This part joins the turning side of a robot joint to the next link, and must pass 276 N m when the joint's brake stops the arm. Take the front face of the bearing's inner ring as datum. The ring is 80 mm across, with a 40 mm recess 2.5 mm deep, eight M5 threads in pairs on a 62 mm circle, 13.9° either side of each quarter, and a 6.1 mm dowel hole on that circle at 45°. The next link has a recess 110 mm across and 8 mm deep, its floor 12.5 mm from the datum. Ten M4 hexagon screws with captive 8 mm washers already stand in that floor on a 98 mm circle, at ±30° to ±150°; they can be tightened, to 5 kN, only from the side, through a gap 8.5 mm wide. A radial 3.1 mm hole through the recess's wall, at 0° and 4 mm from the floor, takes an M3 locating screw. A cable tube's hub, 33.96 mm across and 3 mm thick, sits in the middle of the link side on four M2.5 screws on a 26.5 mm circle, with an 18.5 mm boss toward the bearing. Yearly need: 9,000.

The ten screws can't be removed, so the flange has to pass over their heads. Each gets a keyhole: a 9 mm hole for head and washer, then a 4.5 mm slot. A 10° twist moves the screw 8.6 mm, just far enough for the washer to leave the wide end. It bears on about 25 mm², so 5 kN gives 200 MPa, which 6061-T6 withstands.

The rim is 109.9 mm across and 8 mm thick, filling the recess. A 79 mm boss touches only the inner ring, and a 2 mm pilot centres the part in it. M5 heads sink into counterbores, clear of the next link.

Should the M5 joint slip, a 6 mm dowel pressed in 8 mm deep takes 276 N m / 31 mm = 8.9 kN, or 185 MPa on the aluminium.

All seats are round, so the part is turned, then milled for the keyholes and anodised. A radial M3 thread in the rim fixes the angle.

The part in build123d (millimetres):

```python
"""Large output flange.

z runs along the joint's axis toward the bearing. The brief's datum, the inner ring's front face, lies at z = -66, and the face toward the next link at z = -78.5.
The dowel's 45° is counted from +x toward -y, which is anticlockwise as seen from the next link.
"""

import math
from collections import namedtuple
from functools import cache
from types import SimpleNamespace
from build123d import *

MODULE_SIZES = dict(
    name=("Large", "Small"),
    barrel_d=(118, 77.5),
    neck_d=(116, 76),
    rim_x=(70, 49.5),  # end of the neck
    mate_z=(-70.5, -53),  # rim of the neighbour's neck
    front_z=(-62, -44),
    seam_z=(44, 29.5),
    top_z=(81.5, 60.5),
    blend_r=(5, 4),
    crease=(((-62, -60), (-45, -55), (-20, -43), (8, -37), (32, -44), (50, -58), (62, -72)),
            ((-41, -43), (-30, -39), (-14, -30), (5, -25), (21, -30), (33, -39), (41, -48))),
    # bayonet coupling
    flange_d=(110, 71),
    pilot=(8, 7),
    coupling_pcd=(98, 62),
    coupling_screw=((4, 16), (3, 12)),
    coupling_washer=((8, 1), (6, 0.5)),
    keyhole_d=(9, 7),
    twist=(10, 12),
    rib=(2.4, 1.6),
    rib_rings=((15, 38), (9, 23.5)),
    window_w=(15, 9),
    ring_wall=(2.2, 1.7),
    # cap
    cap_wall=(2.6, 2.1),
    cap_corner=(1.5, 2.5),
    crown=(9, 2.5),  # its height above the shoulder
    facet=((46, 22), (23, 17)),  # where the two sloping flats begin, and their angle
    notch_w=(9.6, 7),
    post_r=(48.5, 30),
    post_angles=((45, 135, 225, 315), (60, 180, 300)),
    # crossed roller bearing, ordered to these sizes and holes
    cross_d=(108, 70),
    race_d=(80, 49),
    cross_z=(-42, -33),
    cross_pilot_d=(40, 24),
    cross_screw=((5, 30), (3, 20)),
    cross_grip=(16, 10),
    web=(6, 5),
    flange_pcd=(62, 38),
    flange_screw=((5, 14), (3, 12)),
    flange_pairs=(4, 3),
    flange_dowel=((6, 16), (3, 10)),
    # strain wave gear, sizes 25 and 14, with the cup's and the wave generator's bores ordered for a hollow shaft
    ratio=(120, 100),
    spline_d=(85, 50),
    spline_w=(10, 6),
    spline_z=(-6, -7.5),
    spline_pcd=(75, 44),
    spline_screw=((4, 16), (3, 12)),
    cup_d=(63.5, 35.6),
    cup_pilot_d=(20, 13),
    cup_pcd=(38, 19),
    cup_screw=((5, 12), (4, 8)),
    gear_screws=(12, 6),
    # motor and its housing
    spigot_d=(90, 56),
    housing_d=(98, 62),
    stator_d=(85, 50),
    stator_bore=(53, 30),
    stack=(18, 10),
    winding=(6, 4),
    rotor_bore=(28, 17),
    shaft_d=(25, 15),
    shaft_bore=(18, 11),
    ball_d=(37, 24),
    ball_w=(7, 5),
    ball_ring_d=(28.8, 17.9),
    ball_lift=(1, 0),  # the large front bearing stands out of its wall, and is locked both ways
    seal_d=(32, 21),
    seal_w=(4, 3),
    housing_z=(40, 23),
    shield_z=(48, 28.5),
    shield_angles=((20, 110, 200, 290), (30, 150, 270)),
    lead_hole=((34, 303), (21.5, 308)),  # radius, angle
    lead_d=(14, 6),
    # cable tube and board
    tube_d=(15, 10),
    tube_ball_d=(21, 15),
    hub_d=(34, 27),
    hub_press=(0.04, 0.03),
    brake_angle=(80, 100),
    brake_pin_length=(8.5, 6),
    clutch_newtons=(420, 90),  # the brake star slips at 2.3 and 0.3 N m, over twice what the loaded arm puts on it
    reader_angle=(190, 193),
    board_d=(105, 68),
    grommet_bore=(4, 2.4),  # a little under the bus wires' bundle
)
SEAM_SLANT = 15
COUPLING_ANGLES = [side * a for side in (1, -1) for a in range(30, 151, 30)]
FIT = 0.04  # play of pilots, taken off the spigot
SLIP = 0.1  # play of the couplings between modules
PRESS = 0.02  # pins in their holes, and the wave generator on its shaft
LEAD_IN = 0.5
CROSS_PROUD = 3  # the outer ring stands out of the shell, and guides the sliding ring
SPIGOT = 4.5  # the motor housing's spigot passes the shell's web, and enters the outer ring this far
STAR_T = 1.5
STAR_LIFT = 1.25  # above the end shield
WASHER_T, CLUTCH_SPRING_H = 0.8, 2
RETAINER_T = 0.9
TUBE_BALL_W = 4
CODE_T = 3
HUB_T = 3
HUB_SHOULDER = 1
BOARD_POST, CAP_POST, BOARD_T = 15, 10, 1.6
BOARD_NOTCH = (6, 20)
FACE_GROOVE = (2, 0.5)  # round the screws in the output flange: width and depth


class Module(SimpleNamespace):
    """One size of joint module, and the places along its axis that follow from its sizes."""
    __hash__ = object.__hash__

    def __init__(self, column):
        super().__init__(**{size: pair[column] for size, pair in MODULE_SIZES.items()})
        self.offset = self.rim_x - self.mate_z  # 140.5 and 102.5
        self.face_z = self.mate_z - self.pilot
        self.inner_z = (self.front_z - CROSS_PROUD - 1, self.cross_z + 2)
        self.web_z = self.cross_z + self.web
        self.seal_z = self.spline_z + 1
        self.wall_z = self.seal_z + self.seal_w + 0.5 + self.ball_w
        self.ball_z = (self.wall_z - self.ball_w + self.ball_lift, self.housing_z - 2)
        self.stack_z = self.wall_z + 1 + self.winding
        self.o_ring_z = (self.cross_z - SPIGOT / 2, self.inner_z[0] + 5.5)  # on the spigot, and round the cable tube
        self.wire_way = (self.board_d / 2 - BOARD_NOTCH[0], self.seal_z)  # the flat on the motor housing: its x, and where it starts
        self.star_z = self.shield_z + STAR_LIFT
        self.star_r = self.shaft_d / 2 + 10.5
        self.washer_z = (self.star_z - CLUTCH_SPRING_H - 2 * WASHER_T, self.star_z - WASHER_T, self.star_z + STAR_T)
        self.washer_d = self.seal_d - 2
        self.cam_z = self.spline_z - self.spline_w
        self.retainer_z = (self.washer_z[2] + WASHER_T, self.cam_z - RETAINER_T)  # behind the brake, and ahead of the wave generator
        self.shaft_z = (self.cam_z - 2.2, self.retainer_z[0] + 3.15)
        self.code_z = (self.shaft_z[1] + 0.4, self.shaft_z[1] + 0.7 + TUBE_BALL_W)  # the two encoder tracks face each other
        self.end_d = self.shaft_d - 1
        self.flats = self.end_d - 1
        self.mouth_d = self.end_d + 4
        self.code_d = self.shaft_d + 9
        self.board_z = self.shield_z + BOARD_POST
        self.tube_z = (self.face_z + HUB_SHOULDER, self.code_z[1] + CODE_T)
        self.boss_z = self.board_z + BOARD_T + CAP_POST
        self.seam = Plane((0, 0, self.seam_z), (1, 0, 0), (0, 0, 1)).rotated((0, -SEAM_SLANT, 0))
        self.neck = Plane((self.rim_x - self.pilot, 0, 0), (0, 0, 1), (1, 0, 0))
        self.output = Plane.XY.offset(self.face_z)


LARGE = Module(0)
PITCH = {2: 0.4, 2.5: 0.45, 3: 0.5, 4: 0.7, 5: 0.8, 6: 1, 8: 1.25}
CLEARANCE = {2.5: 2.9, 3: 3.4, 4: 4.5, 5: 5.5, 6: 6.6}
CAP_HEAD = {2.5: (4.5, 2), 3: (5.5, 2.5), 4: (7, 3), 5: (8.5, 4), 6: (10, 5), 8: (13, 6)}
DOWN = (Align.CENTER, Align.CENTER, Align.MAX)


def polar(r, angle):
    return r * math.cos(math.radians(angle)), r * math.sin(math.radians(angle))


def circle_of(pcd, count, first=0):
    return [polar(pcd / 2, first + 360 * k / count) for k in range(count)]


def below(z):
    return Plane((0, 0, z), (1, 0, 0), (0, 0, -1))


def section(*corners):
    """Half section of a round piece from corners (diameter, z) or (diameter, z, chamfer); a bare number between two is an arc's radius."""
    points = [c for c in corners if isinstance(c, tuple)]
    with BuildSketch(Plane.XZ) as half:
        with BuildLine():
            last, radius = points[-1], None
            for corner in corners:
                if not isinstance(corner, tuple):
                    radius = corner
                    continue
                ends = (last[0] / 2, last[1]), (corner[0] / 2, corner[1])
                RadiusArc(*ends, radius) if radius else Line(*ends)
                last, radius = corner, None
        make_face()
        for d, z, size in (c for c in points if len(c) == 3):
            chamfer(half.vertices().sort_by_distance((d / 2, z, 0))[0], size)
    return half.sketch


def ring(inside, outside, z0, z1):
    return section((inside, z0), (outside, z0), (outside, z1), (inside, z1))


Holes = namedtuple("Holes", "face spots d depth kind sink", defaults=("plain", ()))


def drilled_depth(holes):
    return holes.depth + 2 * PITCH[holes.d] if holes.kind == "tapped" else holes.depth


def drill(*patterns):
    """Cuts hole patterns into the piece that is being built."""
    for holes in patterns:
        with Locations(*(holes.face.location * Pos(*spot) for spot in holes.spots)):
            Cylinder(holes.d / 2, holes.depth, align=DOWN, mode=Mode.SUBTRACT)
            if holes.kind == "tapped":
                Cylinder((holes.d - PITCH[holes.d]) / 2, drilled_depth(holes), align=DOWN, mode=Mode.SUBTRACT)
            if len(holes.sink) == 2:
                Cylinder(holes.sink[0] / 2, holes.sink[1], align=DOWN, mode=Mode.SUBTRACT)
            elif holes.sink:
                Cone(0, holes.sink[0] / 2, holes.sink[0] / 2, align=DOWN, mode=Mode.SUBTRACT)


def locating_face(m, seat, d):
    """Where the radial locating screw meets the diameter d."""
    return Plane(seat.from_local_coords((d / 2, 0, m.pilot / 2)), seat.z_dir, seat.x_dir)


def locating_thread(m, seat):
    return Holes(locating_face(m, seat, m.flange_d), [(0, 0)], 3, 7.5, "tapped")


def keyholes(m):
    """Each screw head passes the wide end, and a twist brings its shank into the slot."""
    r, width = m.coupling_pcd / 2, CLEARANCE[m.coupling_screw[0]]
    with BuildSketch() as holes:
        for angle in COUPLING_ANGLES:
            with BuildLine(mode=Mode.PRIVATE):
                path = CenterArc((0, 0), r, angle, m.twist)
            SlotArc(path, width)
            with Locations(polar(r, angle + m.twist)):
                Circle(m.keyhole_d / 2)
    return holes.sketch


def flange_spots(m):
    spread = math.degrees((m.flange_screw[0] + 2.5) / (m.flange_pcd / 2))
    return [polar(m.flange_pcd / 2, 360 * k / m.flange_pairs + side * spread) for k in range(m.flange_pairs) for side in (1, -1)]


def hub_spots(m):
    return circle_of(m.hub_d - 7.5, 4, 45)


def flange_holes(m):
    d = m.flange_screw[0]
    return (Holes(below(m.face_z), flange_spots(m), CLEARANCE[d], m.inner_z[0] - m.face_z, sink=(CAP_HEAD[d][0] + 0.5, d + 1)),
            Holes(below(m.face_z + HUB_T), hub_spots(m), 2.5, 6, "tapped"))


def dowel_spot(m):
    return polar(m.flange_pcd / 2, 180 / m.flange_pairs)


def flange_dowel_hole(m):
    """The dowel clocks the flange on the bearing, and bears a brake stop even without the screws' friction."""
    return Holes(below(m.face_z), [dowel_spot(m)], m.flange_dowel[0] - PRESS, m.inner_z[0] - m.face_z, "reamed")


def output_flange_section(m):
    seat, bore, pilot = m.inner_z[0], m.tube_d + 4, m.cross_pilot_d - FIT / 2
    return section((m.hub_d, m.face_z, 0.3), (m.flange_d - SLIP, m.face_z, LEAD_IN), (m.flange_d - SLIP, m.mate_z, 0.3), (m.race_d - 1, m.mate_z), (m.race_d - 1, seat, LEAD_IN),
                   (pilot, seat), (pilot, seat + 2, LEAD_IN), (bore, seat + 2), (bore, m.face_z + HUB_T), (m.hub_d, m.face_z + HUB_T))


@cache
def make_output_flange(m):
    with BuildPart() as flange:
        revolve(output_flange_section(m))
        revolve(ring(m.race_d - FACE_GROOVE[0], m.race_d + FACE_GROOVE[0], m.face_z, m.face_z + FACE_GROOVE[1]), mode=Mode.SUBTRACT)
        extrude(m.output * keyholes(m), amount=m.pilot, dir=(0, 0, 1), mode=Mode.SUBTRACT)
        drill(*flange_holes(m), flange_dowel_hole(m), locating_thread(m, m.output))
    return flange.part


L = LARGE

result = make_output_flange(L)
```
